- Carries one clamp arm of a layer picker out from the main beam.
- x runs outward from the main beam's middle, z upward from the arm's pivot.
- Main beam: side face at x 40, from z −44 to 76. This beam should end flush with it above and below.
- Arm pivot: x 515, z 0, in a cross boss 48 mm in diameter.
- A lug for a tie rod hangs underneath, its root from x 539 to 581.
- An upright 20 mm plate stands along the top and holds the arm's cylinder.
- The arm's two plates swing past on both sides, 100 mm apart.
- Worst load: 10.3 kN outward on the arm, 0.86 m below the pivot.
- 60 a year.

The flush faces call for 120 mm of height, and the arm plates leave less than 100 mm of width. Standard box section 120 × 80 × 8 in S355 fits, with 10 mm free on each side. At this number it is sawn and drilled.

The grip gives 10.3 kN × 0.86 m = 8.9 kN m. On the box alone, with a section modulus of about 86,000 mm³, that is 103 MPa; the upright on top lowers it further.

The beam is 544 mm long, from x 40 to 584, so that the tie rod's lug has wall above its whole root. One 48.4 mm hole in each side wall takes the pivot boss, which is welded in on both sides and so carries the pin across the full width.

The model, in CadQuery:

```python
"""Side beam."""

import cadquery as cq

WELD_GAP = 0.4  # on the diameter of what is welded into a hole

BEAM_W, BEAM_H, BEAM_WALL, BEAM_R, BEAM_Z = 80, 120, 8, 12, 16  # box section; its middle above the arm pivots
SIDE_PIVOT = 515
OVERHANG = 69
PIVOT_BOSS_D = 48

start = BEAM_W / 2
end = SIDE_PIVOT + OVERHANG

pivot_holes = (
    cq.Workplane("XZ", origin=(SIDE_PIVOT, 0, 0))
    .circle((PIVOT_BOSS_D + WELD_GAP) / 2)
    .extrude(BEAM_W, both=True)
)

result = (
    cq.Workplane("YZ", origin=(start, 0, BEAM_Z))
    .rect(BEAM_W, BEAM_H)
    .extrude(end - start)
    .edges("|X")
    .fillet(BEAM_R)
    .faces("<X or >X")
    .shell(-BEAM_WALL)
    .cut(pivot_holes)
)
```
